Cutting sheet pushes the two blades of a shear apart, and ours may only be 0.08 mm apart over two metres. Behind the plate that holds the upper blade we therefore want a stiffener that by itself bends less than that gap.

The thrust is 391 N, at worst at mid length, between guides 2,140 mm apart. The stiffener lies on the plate's back, which runs from 10 to 140 mm above the cutting edge. Below it, parts of the back gauge reach 44 mm above the edge. Plate and stiffener slope 3 degrees to the level. The end caps are 6 mm thick and stand upright against slider faces at ±1,020 mm from the middle. Seven braces stand under the stiffener, and a truss for fine setting sits on its rear.

The beam is raised by hand with the help of gas springs, so weight counts. One per machine, 300 a year.

Stiffness is needed front to back, so the depth goes that way: a rectangular tube of 200 x 50 x 2.5 mm in S235, lying flat. With I = 5.5 million mm4 it bends 391 x 2,140³ / 48EI = 0.07 mm by itself, less than the gap. The plate it is welded to stiffens it further. Stood on edge, the same tube would bend about 0.63 mm.

A closed tube also resists twisting, which matters because the thrust acts at the cutting edge, well below it. It weighs about 19 kg.

It is stock tube, sawn to about 2,031 mm and painted with the beam. Both ends are mitred by 3 degrees, parallel to each other, so that they stand upright against the caps while the tube slopes. Its middle lies 80 mm above the cutting edge. The underside is then at 55 mm, 11 mm clear of the back gauge.

CAD program (build123d, mm):

```python
"""Beam tube. Both ends are mitred by the rake, so that they stand upright in the machine.
The origin is the tube's middle, 80 above the cutting edge; x runs along the tube, which slopes only in the machine."""

from math import cos, radians, sin
from build123d import *

SIDES = (-1, 1)
RAKE = 3
BEAM_TUBE_H = 50
BEAM_TUBE_D = 200
BEAM_TUBE_WALL = 2.5
CAP_T = 6
SLIDER_IN = 1020
BEAM_TUBE_L = 2 * (SLIDER_IN - CAP_T) / cos(radians(RAKE))


def box_tube(plane, w, h, wall, length):
    with BuildPart() as tube:
        with BuildSketch(plane):
            RectangleRounded(w, h, 2 * wall)
            RectangleRounded(w - 2 * wall, h - 2 * wall, wall, mode=Mode.SUBTRACT)
        extrude(amount=length / 2, both=True)
    return tube.part


with BuildPart() as tube:
    add(box_tube(Plane.YZ, BEAM_TUBE_D, BEAM_TUBE_H, BEAM_TUBE_WALL, BEAM_TUBE_L + BEAM_TUBE_H))
    for end in SIDES:
        mitre = (end * cos(radians(RAKE)), 0, -end * sin(radians(RAKE)))
        split(bisect_by=Plane((end * BEAM_TUBE_L / 2, 0, 0), z_dir=mitre), keep=Keep.BOTTOM)

result = tube.part
```
